The gripping face of a robot's palm also carries the thumb. Datum: wrist centre, z to the fingers, palm toward -y, thumb toward +x.
- Palm back: M2 screws come through it at (x, z) = (±33, 49.5) and (0, 25); its contact faces are at y = -1.2.
- Thumb barrel: 16 mm across, turning 90° on 3 mm pins. Its axis passes (24.5, -16.5, 24.5) along (-0.55, 0.26, 0.79); the barrel reaches from -8.5 to +10.2 mm along it.
- Two sheaths for the cords that swing it, with 4 mm end sleeves, stop at (23.8, -4.9, 29.1) and (16.1, -7.2, 24.5) and leave rearward; 107 N each at most.
- Distance sensor on a 9 × 23 × 1 mm board, front face y = -2.1, centre x = -0.6, z = 43.5, holes 17 mm apart along z. It needs a clear view.
- A wrist cord must be tied at x = 13, y = -10.2, z = 17; 160 N.
- The cord that bends the thumb comes from the rear in a 2 mm sheath. Its 4 mm end sleeve must pass through the plate into the barrel, at +1.2 mm along the barrel's axis.
- Equaliser: a slide 9.9 mm wide and 8 mm thick, which shares one cord between ring and little finger. It runs 20 mm from (-19.4, -2.8, 51.5) along (0.31, 0.06, -0.95), in a lane of the palm's back that is open to the front; the plate must keep it in.
- Wrist block: 45 mm wide. The palm turns over it, 45° each way about the x-axis; its top reaches 17 mm from that axis.
- Four finger bases stand on the palm's upper end, at (x, z) = (-32.2, 57.2), (-11.7, 65.1), (9, 66.4) and (30, 64.3); the plate ends under them.
- The thumb presses with 5 N, 47 mm from its axis.
- Sixty a year, indoors.

The thumb's axis is skewed to everything else, so its bearings, the sheath seats and the palm's face are best sintered as one piece in PA12, with a wall of 2.4 mm.

The barrel sits between a 3.2 mm ear at its lower end and a rounded mound at its upper end, with 0.3 mm of play at each. One reamed bore of 2.95 mm runs in line through both and grips the two pins. The swing cords' 107 N load these pins more than the thumb's 5 N do. Room for the thumb's quarter turn is cut out of the face.

The swing cords' sleeves stand in 4.2 mm sockets behind the barrel, in line with their cords. The sleeve of the cord that bends the thumb goes into the barrel through a slot of 9.6 × 4.4 mm. The sensor's board is screwed to two 4 mm posts behind a slot of 4.5 × 9 mm. Three 6 mm posts with melted-in M2 inserts meet the palm's back, so the gripping face shows no screws. The wrist cord is tied round a 3 mm bar across a 1.6 mm slot, which carries 160 N at 11 MPa.

The model, in build123d:

```python
"""Palm plate."""

import math
from functools import cache
from build123d import *

ADD, CUT, KEEP = Mode.ADD, Mode.SUBTRACT, Mode.INTERSECT
X, Y, Z = Vector(1, 0, 0), Vector(0, 1, 0), Vector(0, 0, 1)
SIDES = (-1, 1)
FAR = 70  # reach of a through cut
GAP = 0.3  # running gap between sintered faces
NYLON_PRESS = 0.05  # of a steel pin or ring in a sintered seat
LEAD = 0.3  # lead-in of bores and shaft ends
INSERT_D, INSERT_L, INSERT_BOSS = 3, 4, 6  # M2 heat-set insert
PT_PILOT = 1.35
FERRULE_L = 4
FERRULE_MOUTH = 2
FERRULE_SEAT = 4.2
FERRULE_FLOOR = 1.4
FERRULE_BOSS = 6.4
DOWEL_D = 3
DOWEL_SEAT = DOWEL_D - NYLON_PRESS
FINGER_HALF = 8.3
FORK_WAYS = (-3.5, -1.2, -1.2)
SEAT_TENDON_Y = FORK_WAYS[0]
SEATS = {"index": (30, -1, 64.3, 5.3, -3), "middle": (9, 0, 66.4, 0, 0), "ring": (-11.7, -0.5, 65.1, -5.5, 3), "little": (-32.2, -2.5, 57.2, -11.2, 7)}
LEAN = 4  # the fingers lean toward the palm side
CREASES = (-22, -1.3, 19.5)
PALM_ROWS = [(9, -27, 27, -11, 15.8, 1, 3), (13, -28.6, 28.4, -10.5, 15.5, 1.8, 3.6), (19, -31.8, 31.4, -10, 14.8, 2.8, 5), (27.5, -35.5, 34.8, -9.3, 13.8, 3.8, 6),
             (36, -38.3, 37, -8.8, 12.6, 4.2, 6.2), (45, -40.4, 38.4, -8.5, 11.3, 4.2, 5.4), (53, -41.7, 39.4, -8.4, 10, 4.1, 4.2),
             (60, -42.2, 39.9, -8.4, 9, 4, 3.2), (70, -42.2, 40, -8.4, 7.8, 4, 2.4)]
CUP = (1, 0.3, 0, 0.12, 0.55)  # share of the cupping at the left edge, each crease and the right edge
FALL = (1.25, 0.35, 0, 0.2, 0.8)
PALM_RIM, PALM_WALL, PALM_EDGE_Z, HOOD_R = 2.6, 2.4, 10.3, 18.2
HEEL_ROWS = [(9, 25.4, -16.8, 8, 9), (12, 25.4, -16.3, 7, 6), (17, 25, -14.3, 5, 3.6), (23, 23.5, -11.4, 2.5, 2.6), (30, 20, -7.6, -1.5, 2.2)]
MOUND_ROWS = [(2.4, 1.2, -8, 27), (3.4, 4, -11.5, 27.2), (6, 6.6, -15, 28), (10, 9.6, -18.3, 28.8), (16, 12.8, -20.8, 29.5), (22, 14.2, -21, 29.8),
              (29, 13.4, -18.6, 30.4), (34, 10.5, -15, 32), (37, 7.5, -12.2, 33.4)]
MOUND_MID = -5.5
MOUND_SCOOP, MOUND_SCOOP_TURN = ((31.5, -21, 40), (11.5, 7.4, 7)), 20  # over the thumb: middle and half axes
PALM_SCREWS = [(-33, 49.5), (33, 49.5), (0, 25)]
PALM_POST_Y = -1.2
PLATE_CORNER = [(27.2, 10.5), (50, 10.5), (50, 37), (35, 37), (27.2, 20)]  # the thumb's corner belongs to the plate
BULGE_AT, BULGE_SIZE, BULGE_TILT = (31.4, -7.5, 22), (7.4, 10.5, 10.8), 16
CHEEK_X = 23
WINDOW_X, WINDOW_Z, WINDOW_W, WINDOW_H = -0.6, 43.5, 4.5, 9
SENSOR_T = 1
SENSOR_Y = -1.1
SENSOR_HOLES = (-8.5, 8.5)
SENSOR_POST = (4, 5.1)
LANE_AT, LANE_TILT, LANE_NOD, LANE_ROLL = (-19.4, -2.8, 51.5), 18, 3.5, 5  # the upper end of the equaliser's travel, and how its lane is turned
LANE_HALF = 5.2
LANE_TRAVEL = 20
SLIDE_TOP, SLIDE_TAIL, SLIDE_T = 4.3, 8.3, 8
SHEATH_AIMS, SHEATH_DROP = {"index": (-0.2, 0.1, -1), "middle": (0, 0.15, -1)}, 5.4  # these sheaths end under their seats
SWIVEL_AT, SWIVEL_TILT, SWIVEL_NOD, SWIVEL_OPEN = (24.5, -16.5, 24.5), -35, -15, -119
SWIVEL_R = 8
SWIVEL_LOW = -8.5
SWIVEL_HIGH = 10.2
SWING_GROOVE_Z, SWING_R, SWING_RANGE, LUG_T = 7, 7, 90, 3.2
SWIVEL_STUB_TOP = 16
SWIVEL_EAR, SWIVEL_EAR_X, SWIVEL_EAR_TURN = (8.6, 6), -4.4, 8
SWIVEL_WAY_IN = 40  # the barrel is slid in from this side of its axis
SWING_BACK = 210
THUMB_SOCKETS = {"swing open": (150, 7.6), "swing shut": (298, 7.6)}
FLEXOR_FLOOR = (0, 2.9, 1.2)
FLEXOR_SLOT = (225, 9.6)
SOCKET_PAD, SOCKET_PAD_Y = [(11.2, 20.2), (22, 20.2), (23, 19.4), (27.8, 19.4), (34.4, 35), (19, 35), (11.2, 27)], (-9.6, -2.6)  # behind the barrel
FLEX_LANES = (13, 16.2)
BOLLARD, BOLLARD_D, BOLLARD_SLOT = (10.2, 17), 3, (1.6, 1.2)  # y, z; the slot's width, and its room round the bollard


def peg(at, way, d, length, mode=ADD):
    """A round boss or hole that starts at a point."""
    with Locations(Plane(Vector(at), z_dir=Vector(way))):
        Cylinder(d / 2, length, align=(Align.CENTER, Align.CENTER, Align.MIN), mode=mode)


def taper(at, way, d0, d1, length, mode=ADD):
    with Locations(Plane(Vector(at), z_dir=Vector(way))):
        Cone(d0 / 2, d1 / 2, length, align=(Align.CENTER, Align.CENTER, Align.MIN), mode=mode)


def bore(at, way, d, depth, lead=LEAD):
    """A hole with a lead-in at its mouth."""
    peg(at, way, d, depth, CUT)
    taper(at, way, d + 2 * lead, d, lead, CUT)


def ferrule_seat(floor, way, reach, eye_length, mode=CUT):
    """The socket of a sheath's ferrule, and the tendon's eye through its floor."""
    peg(floor, way, FERRULE_SEAT, reach, mode)
    peg(floor, -Vector(way), FERRULE_MOUTH, eye_length, mode)


def brick(xs, ys, zs, mode=ADD):
    with Locations((sum(xs) / 2, sum(ys) / 2, sum(zs) / 2)):
        Box(abs(xs[1] - xs[0]), abs(ys[1] - ys[0]), abs(zs[1] - zs[0]), mode=mode)


def outline(points, grow=0):
    """A sketch through (u, v) or (u, v, corner radius)."""
    with BuildSketch() as sketch:
        Polygon(*[p[:2] for p in points], align=None)
        for u, v, radius in (p for p in points if len(p) > 2):
            fillet(sketch.vertices().sort_by_distance((u, v, 0))[0], radius)
        if grow:
            offset(amount=grow, kind=Kind.INTERSECTION)
    return sketch.sketch


def through(points, ys, mode=ADD, grow=0):
    """An outline in x and z, drawn out along y."""
    return extrude(Plane.XZ.offset(-min(ys)) * outline(points, grow), abs(ys[1] - ys[0]), dir=Y, mode=mode)


def turned(points, mode=ADD, place=Location()):
    """An outline in radius and z, turned about z."""
    return revolve(place * (Plane.XZ * outline(points)), Axis.Z.located(place), mode=mode)


def plate_shape(width, height, radius):
    with BuildSketch() as sketch:
        RectangleRounded(width, height, radius)
    return sketch.sketch


def egg(place, half_axes, mode=ADD):
    a, b, c = half_axes
    add(place * Solid.make_sphere(1).transform_geometry(Matrix([[a, 0, 0, 0], [0, b, 0, 0], [0, 0, c, 0]])), mode=mode)


def polar(radius, degrees):
    return radius * math.cos(math.radians(degrees)), radius * math.sin(math.radians(degrees))


def spot(place, *point):
    return (place * Pos(*point)).position


def heading(place, way):
    return spot(place, *way) - place.position


def eased(rows, count):
    """Rows at even steps, on curves through the given ones that never overshoot them."""
    steps = [math.hypot(b[0] - a[0], max(abs(v - u) for u, v in zip(a[1:4], b[1:4]))) for a, b in zip(rows, rows[1:])]
    rates = [[(v - u) / h for u, v in zip(a, b)] for a, b, h in zip(rows, rows[1:], steps)]
    slopes = [rates[0], *([2 * p * q / (p + q) if p * q > 0 else 0 for p, q in zip(a, b)] for a, b in zip(rates, rates[1:])), rates[-1]]
    out = []
    for i in range(count):
        s, k = i * sum(steps) / (count - 1), 0
        while k < len(steps) - 1 and s > steps[k]:
            s, k = s - steps[k], k + 1
        t, h = s / steps[k], steps[k]
        out.append([(1 + 2 * t) * (1 - t) ** 2 * a + t * (1 - t) ** 2 * h * p + t * t * (3 - 2 * t) * b + t * t * (t - 1) * h * q
                    for a, b, p, q in zip(rows[k], rows[k + 1], slopes[k], slopes[k + 1])])
    return out


def on_oval(z, half, y0, y1, fullness, degrees):
    """A point of a full oval, counted round from the middle of its -y side."""
    c, s = polar(1, degrees)
    r = (abs(s) ** fullness + abs(c) ** fullness) ** (-1 / fullness)
    return Vector(half * r * s, (y0 + y1) / 2 - (y1 - y0) / 2 * r * c, z)


def on_face(body, x, z):
    """The point of a body's -y side at x and z."""
    return min((p for p, _ in body.find_intersection_points(Axis((x, -FAR, z), Y))), key=lambda p: p.Y)


def oval(*row):
    return Wire([Edge.make_spline([on_oval(*row, 180 + 15 * k) for k in range(24)], periodic=True, parameters=list(range(25)))])


def flowing(rows, count):
    """A smooth body through oval rows."""
    return Solid.make_loft([oval(*row) for row in eased(rows, count)])


def seat(finger):
    x, y, z, splay, roll = SEATS[finger]
    return Pos(x, y, z) * Rot(0, splay, 0) * Rot(0, 0, roll) * Rot(LEAN, 0, 0)


SWIVEL = Pos(SWIVEL_AT) * Rot(0, SWIVEL_TILT, 0) * Rot(SWIVEL_NOD, 0, 0) * Rot(0, 0, SWIVEL_OPEN)
LANE = Pos(LANE_AT) * Rot(0, -LANE_TILT, 0) * Rot(LANE_NOD, 0, 0) * Rot(0, 0, LANE_ROLL)
PIN_END = SWIVEL_LOW - GAP - LUG_T
LANE_END = -LANE_TRAVEL - SLIDE_TAIL


def round_swivel(radius, degrees, z):
    return spot(SWIVEL, *polar(radius, degrees), z)


def palm_section(row, wall=0.0, part="skin"):
    """One facet for each finger on face and back, with round edges. "front": all before the plate's inner face; "room": the hollow."""
    z, left, right, face, back, cup, fall = row
    front = [Vector(x, face - cup * c + wall, z) for x, c in zip((left + PALM_RIM, *CREASES, right - PALM_RIM), CUP)]
    if part == "front":
        ends = [front[-1] + X * 15, Vector(front[-1].X + 15, -40, z), Vector(front[0].X - 15, -40, z), front[0] - X * 15]
        return Wire.make_polygon(front + ends)
    if part == "room":
        front = [Vector(x, -20, z) for x in (left + PALM_RIM + 1.4, *CREASES, right - PALM_RIM - 1.4)]
    inset = min(7, (right - left) / 2 - 24)
    rear = [Vector(x, back - fall * f - wall, z) for x, f in zip((left + inset + wall / 2, *CREASES, right - inset - wall / 2), FALL)]
    if part == "room":
        rear[0].X, rear[-1].X = left + inset + wall / 2 - 0.4, right - inset - wall / 2 + 0.4
    edges = [Edge.make_line(a, b) for line in (front, rear) for a, b in zip(line, line[1:])]
    for k, x, s in ((0, left, -1), (-1, right, 1)):
        a, b = front[k], rear[k]
        if part == "room":
            edges.append(Edge.make_bezier(a, Vector(a.X, -4, z), Vector(a.X, b.Y - 3.4, z), b))
        else:
            edges.append(Edge.make_bezier(a, Vector(x + s * 0.9, a.Y + 1.5, z), Vector(x + s * 1.7, b.Y - 3.4, z), b))
    return Wire([*edges[:4], edges[9], *edges[7:3:-1], edges[8]])


@cache
def palm_loft(wall=0.0, part="skin"):
    rows = eased(PALM_ROWS, 12)
    if part != "skin":
        rows[0][0], rows[-1][0] = rows[0][0] - 0.5, rows[-1][0] + 0.5
    return Solid.make_loft([palm_section(row, wall, part) for row in rows])


def finger_seats():
    """Ends the palm at each finger's seat, and opens it over the wrist block."""
    for finger, xs in zip(("little", "ring", "middle", "index"), zip((-50, *CREASES), (*CREASES, 50))):
        with BuildPart() as waste:
            with Locations(seat(finger)):
                Box(50, 50, 30, align=(Align.CENTER, Align.CENTER, Align.MIN))
            brick((xs[0] - 0.1, xs[1] - 0.1), (-FAR, FAR), (40, 100), KEEP)
        add(waste.part, mode=CUT)
    brick((-FAR, FAR), (-FAR, FAR), (0, PALM_EDGE_Z), CUT)
    peg((-CHEEK_X, 0, 0), X, 2 * HOOD_R, 2 * CHEEK_X, CUT)


def plate_zone(play):
    """What of the palm is the plate: its face inside the rim, and the thumb's corner."""
    rows = eased(PALM_ROWS, 8)
    rim = [(r[1] + PALM_RIM - 0.25, r[0]) for r in rows], [(r[2] - PALM_RIM + 0.25, r[0]) for r in rows]
    with BuildPart() as zone:
        with BuildSketch(Plane.XZ):
            with BuildLine():
                left, right = (Spline(*[(x + s * play, z) for x, z in side]) for s, side in zip(SIDES, rim))
                Line(left @ 0, right @ 0)
                Line(left @ 1, right @ 1)
            make_face()
        extrude(amount=40)
        brick((CREASES[2], 50), (-40, 0), (0, PLATE_CORNER[2][1] + play))
        add(palm_loft(PALM_WALL, "front"), mode=KEEP)
        brick((-FAR, FAR), (-FAR, FAR), (0, PALM_EDGE_Z), CUT)
        through(PLATE_CORNER, (-40, 2 + play), grow=play)
    return zone.part


def swivel_room():
    """Room for the barrel, and for the thumb as it swings."""
    turned([(0, SWIVEL_LOW - GAP), (SWIVEL_R + 0.5, SWIVEL_LOW - GAP), (SWIVEL_R + 0.5, SWIVEL_HIGH + GAP), (0, SWIVEL_HIGH + GAP)], CUT, SWIVEL)
    sweep_ = [(0, SWIVEL_LOW - GAP), (3.6, SWIVEL_LOW - GAP), (30, -21), (30, 9), (SWIVEL_R, 6), (0, 6)]
    with BuildPart() as swing:
        revolve(Plane.XZ * outline(sweep_), Axis.Z, SWING_RANGE)
        for turn, side in ((0, 1), (SWING_RANGE, -1)):
            extrude(Rot(0, 0, turn) * (Plane.XZ * outline(sweep_)), FINGER_HALF + 0.7, dir=heading(Rot(0, 0, turn), -Y * side))
        with Locations(Rot(0, 0, SWIVEL_WAY_IN) * Pos(0, 0, SWIVEL_HIGH + GAP)):
            Box(20, 2 * SWIVEL_R + 0.4, 6, align=(Align.MIN, Align.CENTER, Align.MAX))
    add(SWIVEL * swing.part, mode=CUT)


def bollard_place(s):
    """Where a flexion tendon is tied; s: -1 front lip, 1 rear."""
    return Location(Plane((FLEX_LANES[s > 0], s * BOLLARD[0], BOLLARD[1]), x_dir=Y, z_dir=X))


def bollard(s):
    """A slot in the lip, open to the wrist and to the hollow, with a round bar across it."""
    width, room = BOLLARD_SLOT
    reach = BOLLARD_D / 2 + room
    with BuildSketch(bollard_place(s)) as slot:
        Circle(reach)
        with Locations((-s * reach, 0)):
            Rectangle(2 * reach, 2 * reach)
        Circle(BOLLARD_D / 2, mode=CUT)
    extrude(slot.sketch, width / 2, both=True, mode=CUT)


def palm_ferrule(tendon):
    """The floor of the socket in which a sheath ends in the palm, and the way that the sheath leaves it."""
    if tendon in SHEATH_AIMS:
        way = heading(seat(tendon), SHEATH_AIMS[tendon]).normalized()
        return spot(seat(tendon), 0, SEAT_TENDON_Y, 0) + way * SHEATH_DROP, way
    if tendon == "ring":
        return spot(LANE, 0, 0, LANE_END - FERRULE_FLOOR), heading(LANE, -Z)
    turn, run = THUMB_SOCKETS[tendon]  # the swing pair leaves the barrel on tangents
    way = heading(SWIVEL, (*polar(1, turn + math.copysign(90, SWING_BACK - turn)), 0))
    return round_swivel(SWING_R, turn, SWING_GROOVE_Z) + way * run, way


def lane(width, ys, zs, mode):
    """A box in the equaliser's lane."""
    with Locations(LANE * Pos(0, sum(ys) / 2, sum(zs) / 2)):
        Box(width, ys[1] - ys[0], zs[1] - zs[0], mode=mode)


along_x = Location(Plane((0, 0, 0), x_dir=Z, z_dir=X))  # the mound's rows run along x
mound = Solid.make_loft([along_x * Pos(mid, 0, 0) * Rot(0, 0, 180) * oval(x, half, face, 2 * MOUND_MID - face, 2.2) for x, half, face, mid in eased(MOUND_ROWS, 14)])
with BuildPart() as ear:  # carries the lower end of the swivel's pin
    with BuildSketch(Plane.XY.offset(PIN_END)):
        with Locations((SWIVEL_EAR_X, 0)):
            Ellipse(*SWIVEL_EAR)
    extrude(amount=LUG_T + 1)
    fillet(ear.faces().sort_by(Axis.Z)[0].edges(), 1.6)
with BuildPart() as plate:
    add(palm_loft())
    add(flowing(HEEL_ROWS, 8))
    add(mound)
    egg(Pos(BULGE_AT) * Rot(0, BULGE_TILT, 0), BULGE_SIZE)
    add(SWIVEL * Rot(0, 0, SWIVEL_EAR_TURN) * ear.part)
    add(plate_zone(0), mode=KEEP)
    egg(Pos(MOUND_SCOOP[0]) * Rot(0, 0, MOUND_SCOOP_TURN), MOUND_SCOOP[1], CUT)
    finger_seats()
    through(SOCKET_PAD, SOCKET_PAD_Y)
    with BuildPart():  # posts for a ferrule, the screws and the sensor, and the rail that keeps the equaliser in its lane
        peg(*palm_ferrule("swing open"), FERRULE_BOSS, FERRULE_L - 0.4)
        for x, z in PALM_SCREWS:
            peg((x, PALM_POST_Y, z), -Y, INSERT_BOSS, PALM_POST_Y - on_face(palm_loft(), x, z).Y - 1.4)
        for dz in SENSOR_HOLES:
            peg((WINDOW_X, SENSOR_Y - SENSOR_T, WINDOW_Z + dz), -Y, *SENSOR_POST)
        rail = [(-SLIDE_T / 2 - GAP, LANE_END + 1), (-SLIDE_T / 2 - GAP, -SLIDE_TOP), (-SLIDE_T / 2 - 1.6, -SLIDE_TOP), (-SLIDE_T / 2 - 3.4, LANE_END + 1)]
        extrude(LANE * (Plane.YZ * outline(rail)), LANE_HALF - 0.5, both=True)
    lane(2 * LANE_HALF, (-SLIDE_T / 2 - GAP, 0), (LANE_END, SLIDE_TOP + GAP), CUT)
    swivel_room()
    for x, z in PALM_SCREWS:
        bore((x, PALM_POST_Y, z), -Y, INSERT_D, INSERT_L + 1.5, 0.2)
    bore(spot(SWIVEL, 0, 0, PIN_END), heading(SWIVEL, Z), DOWEL_SEAT, SWIVEL_STUB_TOP - PIN_END)
    with BuildPart(mode=CUT):
        with BuildSketch(Plane.XZ):
            with Locations((WINDOW_X, WINDOW_Z)):
                SlotOverall(WINDOW_H, WINDOW_W, rotation=90)
        extrude(amount=20)
        for dz in SENSOR_HOLES:
            peg((WINDOW_X, SENSOR_Y - SENSOR_T, WINDOW_Z + dz), -Y, PT_PILOT, SENSOR_POST[1] + 0.5)
        for tendon, (_, run) in THUMB_SOCKETS.items():
            ferrule_seat(*palm_ferrule(tendon), 3 * FERRULE_L, run, ADD)
        turn, width = FLEXOR_SLOT
        extrude(SWIVEL * Rot(0, 0, turn) * Pos(0, 0, FLEXOR_FLOOR[2]) * (Plane.YZ * plate_shape(width, FERRULE_SEAT + 0.2, 1)), 2 * SWIVEL_R + 1)
    bollard(-1)

result = plate.part
```
